- Closes a gripper's air cylinder and guides its stem and three jaws. 1,500 a year, dusty cells.
- Datum: centre of the lower face, z up, angles from +X.
- Cylinder, 54 mm across: spigot 36.89 × 7.8 mm; at 90, 210, 330° M4 screws 8 mm long, at 0° a 3 mm pin 5 mm long, on a 44 mm circle.
- Stem: 15.94 mm, seal 16 × 20 × 2.6. Its three arms, in line with the jaws and 7.5 mm wide, reach radius 15.5 between z 17.3 and 32.
- Jaws at 30, 150, 270°: 7.98 mm wide, feet 14 × 5.98 mm, soles at z 21, entering from outside; 126 N each at z 74.
- Top plate: 31.92 × 2.5 mm, flush at z 35; M2.5 screws at 90, 210, 330° on 24 mm.
- Cover bead: z 17 to 19.
- M5 ports at z 10: air above the piston at 250°, breather at 150°.
- Piston stop at z 8, with a rubber ring of radius 10 to 13.
- 4 mm switches at 60, 120°, up to z 15.

One piece carries both the stem's guide and the jaw slots, so the jaws stay true to the axis. It is turned from 6061-T6 bar. The three T-slots run out at the rim, so one clamping mills them all, and hard anodising makes them wear surfaces.

The slots are cut 8.04 mm wide and 6.04 mm high at the foot. Anodising closes each by 0.025 mm and leaves the jaws 0.035 mm of play. The lips over the feet are almost 8 mm thick, and 5.5 mm under the top plate, to take the tilting load.

A 9 mm wall divides cylinder from jaws. It holds the stem seal, and above that a 4 mm land that guides the stem. Both M5 ports lead into this wall. One drilling turns down to the piston, the other up to the arms' chamber.

A shallow recess, 0.4 mm deep, crosses the rubber ring's seat and lets air past it. The cover's groove lies below the slot floor, so it runs unbroken all round.

The model, in CadQuery:

```python
"""Guide body."""

import math
import cadquery as cq

JAW_ANGLES = (270, 30, 150)
SCREW_ANGLES = (330, 90, 210)  # between the jaws
EDGE = 0.3  # general chamfer
SEAM_EDGE = 0.2
DRILL_POINT = 140
TAP_DRILL = {2.5: 2.05, 4: 3.3, 5: 4.2}
LEAD_IN, LEAD_RISE = 1, 0.4  # length and rise of the bevels that seals pass over
BODY_D = 54
SPIGOT_D = 37
BOLT_CIRCLE = 44
SCREW_THREAD = 4
PIN_D = 3
PIN_DRILL = 2.8
PIN_ANGLE, PIN_TIGHT = 0, 0.02  # the pin's own hole is left bare, and the pin lies captive between two blind holes
PIN_REAMED, PIN_DRILLED = 5, 6.5
SWITCH_ANGLES = (60, 120)
SWITCH_D, SWITCH_R = 4.2, 24.6  # 4 mm C-slot for cylinder switches
SWITCH_MOUTH_D, SWITCH_MOUTH_R = 8, 29.7  # the flute opens it 3.1 wide: drop-in switches, 2.9 wide, go into a mounted gripper
PORT_THREAD, PORT_Z = 5, 10
CLOSE_PORT_ANGLE = 250
SPOT_D, SPOT_DEPTH, PORT_EDGE = 10, 1, 0.1
PORT_TAPPED, PORT_DRILLED = 5, 6.3
AIR_D = 2  # all air drillings
CLOSE_AIR_R, RISER_R = 13.5, 14.5  # drillings into the dividing wall, and down to the rod side
BYPASS_W, BYPASS_L, BYPASS_DEPTH = 4, 6.5, 0.4  # lets air past the seated bumper to the whole crown
BYPASS_R, BYPASS_ANGLE = 12, 0
VENT_ANGLE = JAW_ANGLES[2]  # the cam chamber breathes through a filter in the second port, at the back
VENT_AIR_R, VENT_RISER_R = 15, 16  # drillings into the dividing wall, and up to a hook's way
GUIDE_H = 35
SOCKET_DEPTH, WALL_TOP = 8, 17  # the two faces of the dividing wall
STEM_D = 16
STEM_CLEAR_D = 16.3  # the land above the seal guides; the lip below it stands clear
STEM_GROOVE_D, STEM_GROOVE_W, STEM_GROOVE_Z = 20, 3.2, 9.5  # JIS B 2406 groove P16
CHAMBER_D, HOOK_WAY_R = 18, 19.5  # cam chamber and the reach of its three arms
SLOT_FLOOR = 21
SLOT_W, FOOT_SLOT_W, FOOT_SLOT_H = 8.04, 14.5, 6.04  # the jaws have 0.035 of play after coating
BEAD_D, BEAD_W, BEAD_Z = 52.4, 2, 17  # groove for the cover
SCREW_TAPPED, SCREW_DRILLED = 9.5, 12
SWITCH_RUN_ON = 15  # length of the C-slots past the seam
FLANGE_THREAD = 2.5
FLANGE_CIRCLE = 24
FLANGE_TAPPED, FLANGE_DRILLED = 6.5, 8
FLANGE_D = 32
FLANGE_T = 2.5
SPOT_R = BODY_D / 2 - SPOT_DEPTH


def polar(radius, angle, z=0):
    return (radius * math.cos(math.radians(angle)), radius * math.sin(math.radians(angle)), z)


def point_length(d, point=DRILL_POINT):
    return d / 2 / math.tan(math.radians(point / 2))


def from_above(hole, radius, angles, z=0):
    """Holes that are drilled downward."""
    return (
        cq.Workplane("XY")
        .pushPoints([polar(radius, angle, z) for angle in angles])
        .eachpoint(lambda loc: hole.val().moved(loc), True)
    )


def from_below(hole, radius, angles, z=0):
    """Holes that are drilled upward."""
    return from_above(hole.rotate((0, 0, 0), (1, 0, 0), 180), radius, angles, z)


def turned(*outline):
    """A solid of revolution from (radius, z) corners."""
    return cq.Workplane("XZ").polyline(outline).close().revolve(360, (0, 0, 0), (0, 1, 0))


def ring(inner_d, outer_d, z, width):
    return turned((inner_d / 2, z), (outer_d / 2, z), (outer_d / 2, z + width), (inner_d / 2, z + width))


def drilled(d, depth, point=DRILL_POINT):
    """A drilled hole below z = 0, with its point."""
    return turned((0, 0), (d / 2, 0), (d / 2, -depth), (0, -depth - point_length(d, point)))


def finished(d, depth, drill_d, drill_depth, edge=SEAM_EDGE):
    """A tapped or reamed hole below z = 0, with its countersink and the drilling beyond it."""
    return turned((0, 0), (d / 2 + edge, 0), (d / 2, -edge), (d / 2, -depth), (drill_d / 2, -depth),
                  (drill_d / 2, -drill_depth), (0, -drill_depth - point_length(drill_d)))


def port(angle, end_r):
    """Spot face and M5 thread, and the air drilling that runs straight on to a radius."""
    return (
        cq.Workplane("XY")
        .circle(SPOT_D / 2)
        .extrude(2 * SPOT_DEPTH)
        .union(finished(PORT_THREAD, PORT_TAPPED, TAP_DRILL[PORT_THREAD], PORT_DRILLED, edge=PORT_EDGE))
        .union(drilled(AIR_D, SPOT_R - end_r))
        .rotate((0, 0, 0), (0, 1, 0), 90)
        .translate((SPOT_R, 0, PORT_Z))
        .rotate((0, 0, 0), (0, 0, 1), angle)
    )


def switch_slots(length):
    """Two C-slots, open to the outside, from z = 0 upward."""
    return (
        cq.Workplane("XY")
        .pushPoints([polar(SWITCH_MOUTH_R, angle) for angle in SWITCH_ANGLES])
        .circle(SWITCH_MOUTH_D / 2)
        .extrude(length)
        .union(from_below(drilled(SWITCH_D, length), SWITCH_R, SWITCH_ANGLES))
    )


r, socket, stem, chamber, seat = BODY_D / 2, SPIGOT_D / 2, STEM_D / 2, CHAMBER_D / 2, FLANGE_D / 2
seat_z, lip = GUIDE_H - FLANGE_T, STEM_CLEAR_D / 2
body = turned(
    (socket + LEAD_RISE, 0), (r - SEAM_EDGE, 0), (r, SEAM_EDGE), (r, GUIDE_H - LEAD_IN), (r - LEAD_IN, GUIDE_H),
    (seat + EDGE, GUIDE_H), (seat, GUIDE_H - EDGE), (seat, seat_z), (chamber, seat_z), (chamber, WALL_TOP),
    (stem + EDGE, WALL_TOP), (stem, WALL_TOP - EDGE), (stem, STEM_GROOVE_Z), (lip, STEM_GROOVE_Z),
    (lip, SOCKET_DEPTH + SEAM_EDGE), (lip + SEAM_EDGE, SOCKET_DEPTH), (socket, SOCKET_DEPTH), (socket, LEAD_IN),
)
body = body.cut(ring(0, STEM_GROOVE_D, STEM_GROOVE_Z, STEM_GROOVE_W))
body = body.cut(ring(BEAD_D, BODY_D + 1, BEAD_Z, BEAD_W))

# three T-slots, their lips bevelled underneath
half_slot = [
    (FOOT_SLOT_W / 2, 0),
    (FOOT_SLOT_W / 2, FOOT_SLOT_H),
    (SLOT_W / 2 + EDGE, FOOT_SLOT_H),
    (SLOT_W / 2, FOOT_SLOT_H + EDGE),
    (SLOT_W / 2, GUIDE_H - SLOT_FLOOR),
]
t_slot = (
    cq.Workplane("YZ", origin=(0, 0, SLOT_FLOOR))
    .polyline(half_slot + [(-x, y) for x, y in reversed(half_slot)])
    .close()
    .extrude(r + 1)
)
# ways for the hooks below the slots
hook_way = (
    cq.Workplane("XY", origin=(0, 0, WALL_TOP))
    .center(HOOK_WAY_R / 2, 0)
    .slot2D(HOOK_WAY_R, SLOT_W)
    .extrude(SLOT_FLOOR - WALL_TOP)
)
for angle in JAW_ANGLES:
    body = body.cut(t_slot.rotate((0, 0, 0), (0, 0, 1), angle))
    body = body.cut(hook_way.rotate((0, 0, 0), (0, 0, 1), angle))

flange_hole = finished(FLANGE_THREAD, FLANGE_TAPPED, TAP_DRILL[FLANGE_THREAD], FLANGE_DRILLED)
screw_hole = finished(SCREW_THREAD, SCREW_TAPPED, TAP_DRILL[SCREW_THREAD], SCREW_DRILLED)
pin_hole = finished(PIN_D - PIN_TIGHT, PIN_REAMED, PIN_DRILL, PIN_DRILLED)
body = (
    body.cut(from_above(flange_hole, FLANGE_CIRCLE / 2, SCREW_ANGLES, seat_z))
    .cut(from_below(screw_hole, BOLT_CIRCLE / 2, SCREW_ANGLES))
    .cut(from_below(pin_hole, BOLT_CIRCLE / 2, [PIN_ANGLE]))
    .cut(switch_slots(SWITCH_RUN_ON))
    .cut(port(CLOSE_PORT_ANGLE, CLOSE_AIR_R))
    .cut(from_below(drilled(AIR_D, PORT_Z - SOCKET_DEPTH), RISER_R, [CLOSE_PORT_ANGLE], SOCKET_DEPTH))
    .cut(port(VENT_ANGLE, VENT_AIR_R))
    .cut(from_above(drilled(AIR_D, WALL_TOP - PORT_Z), VENT_RISER_R, [VENT_ANGLE], WALL_TOP))
)

bypass = (
    cq.Workplane("XY", origin=(0, 0, SOCKET_DEPTH))
    .center(BYPASS_R, 0)
    .slot2D(BYPASS_L, BYPASS_W)
    .extrude(BYPASS_DEPTH)
    .rotate((0, 0, 0), (0, 0, 1), BYPASS_ANGLE)
)
result = body.cut(bypass)
```
